Behind the floating piston in a hydraulic rebar bender's reservoir lies an air room, which at each bend must take in 52 cm³ in about 4.3 s and give it back in about 1.6 s. The vent for it sits in an M5 hole near the top of the aluminium pump case, in a flat spot face 10 mm across; from that face the hole is 11.4 mm deep and opens into the bore in which the piston slides, so nothing may reach that far. Tools work outdoors in dry, dusty weather, at one bend a minute, and a fitter must be able to change the part with a spanner; 3,000 a year are needed.

Air has to pass freely, but dust should not fall straight in. A 2 mm bore therefore comes up from below and ends blind inside the head, where a single 1.5 mm hole leads out to the side. The air moves there fastest on its way out, at 52,000 / 1.6 / 1.77 = 18,400 mm/s, about 18 m/s. That takes less than 0.01 bar, which is no pressure worth counting. The hole does not filter, so fine dust can still enter.

The M5 shank is 8 mm long. It ends 3.4 mm short of the bore, where the piston's rim must slide freely. A relief groove under the head lets the head sit flat on the spot face.

The head is a hexagon of 8 mm, 9.2 mm over its corners, which fits the 10 mm face and a common spanner. It is 6.5 mm high, with room for the side hole above the face.

C360 brass is turned from hexagon bar, so the flats need no milling. It cuts cleanly at the small holes, and does not rust shut outdoors.

The model, in build123d:

```python
"""Breather. M5 vent of the air room behind the floating piston. z counts from the spot face; the side hole is drawn toward +y, and points wherever the thread leaves it."""

import math
from build123d import *

PY = (0, 1, 0)
PZ = (0, 0, 1)
BREATHER_KEY, BREATHER_H, BREATHER_BORE, BREATHER_VENT = 8, 6.5, (2, 11.5), (1.5, 2.5)  # diameter and depth; diameter and z
THREAD_RELIEF = 1.6
BREATHER_PROFILE = [(1.9, -8), (2.5, -7.4), (2.5, 0), (5, 0), (5, BREATHER_H - 1), (3.6, BREATHER_H)]


def outline(corners, plane=Plane.XY):
    """The face within corners (u, v) or (u, v, radius)."""
    points, ends, arcs = [Vector(c[0], c[1]) for c in corners], [], []
    for k, (corner, p) in enumerate(zip(corners, points)):
        radius = corner[2] if len(corner) > 2 else 0
        back, on = (points[k - 1] - p).normalized(), (points[(k + 1) % len(points)] - p).normalized()
        half = math.acos(max(-1, min(1, back.dot(on)))) / 2
        ends.append((p + back * (radius / math.tan(half)), p + on * (radius / math.tan(half))))
        arcs.append([Edge.make_three_point_arc(ends[k][0], p + (back + on).normalized() * (radius / math.sin(half) - radius), ends[k][1])] if radius else [])
    edges = [e for k in range(len(points)) for e in (*arcs[k], Edge.make_line(ends[k][1], ends[(k + 1) % len(points)][0]))]
    face = Face(Wire(edges))
    return plane * (face if face.normal_at().Z > 0 else -face)


def turn_z(profile, mode=Mode.ADD):
    """Revolves a half section (r, z) about z."""
    revolve(outline(profile, Plane.XZ), Axis.Z, mode=mode)


def to_axis(profile, bore_d=0):
    """The half section between a turned profile and the axis, or a plain bore."""
    return [(bore_d / 2, profile[0][1]), *profile, (bore_d / 2, profile[-1][1])]


def boss(at, along, d, length, draft=0, mode=Mode.ADD):
    """A round boss from a point; with draft it narrows on its way."""
    plane = Plane(Vector(at), z_dir=along)
    tip = d / 2 - length * math.tan(math.radians(draft))
    add(Solid.make_cone(d / 2, tip, length, plane) if draft else Solid.make_cylinder(d / 2, length, plane), mode=mode)


def bore(at, along, d, depth, draft=0):
    """A hole with a flat floor."""
    boss(at, along, d, depth, draft, Mode.SUBTRACT)


def drill(at, along, d, depth, mode=Mode.SUBTRACT):
    """A hole that ends in a 118 degree point."""
    section = outline([(0, 0), (d / 2, 0), (d / 2, depth), (0, depth + 0.3 * d)], Plane.XZ)
    add(Plane(Vector(at), z_dir=along) * Solid.revolve(section, 360, Axis.Z), mode=mode)


def hexagon(z, key, height, mode=Mode.ADD):
    """A hexagon of that key size from z; a socket if it is taken away."""
    corners = [(key / math.sqrt(3) * math.cos(k * math.pi / 3), key / math.sqrt(3) * math.sin(k * math.pi / 3)) for k in range(6)]
    extrude(outline(corners, Plane.XY.offset(z)), height, mode=mode)


def groove(d, start, width, radius=0):
    """The half section of a groove in a shaft."""
    return [(d / 2, start, radius), (d / 2 + 6, start), (d / 2 + 6, start + width), (d / 2, start + width, radius)]


def relief(d, start):
    """The groove at the end of a thread of that diameter."""
    return d - 1.4, start, THREAD_RELIEF


with BuildPart() as breather:
    turn_z(to_axis(BREATHER_PROFILE))
    hexagon(-2 * BREATHER_H, BREATHER_KEY, 3 * BREATHER_H, Mode.INTERSECT)
    turn_z(groove(*relief(5, -THREAD_RELIEF)), Mode.SUBTRACT)
    drill((0, 0, BREATHER_PROFILE[0][1]), PZ, *BREATHER_BORE)
    bore((0, 0, BREATHER_VENT[1]), PY, BREATHER_VENT[0], BREATHER_KEY)

result = breather.part
```
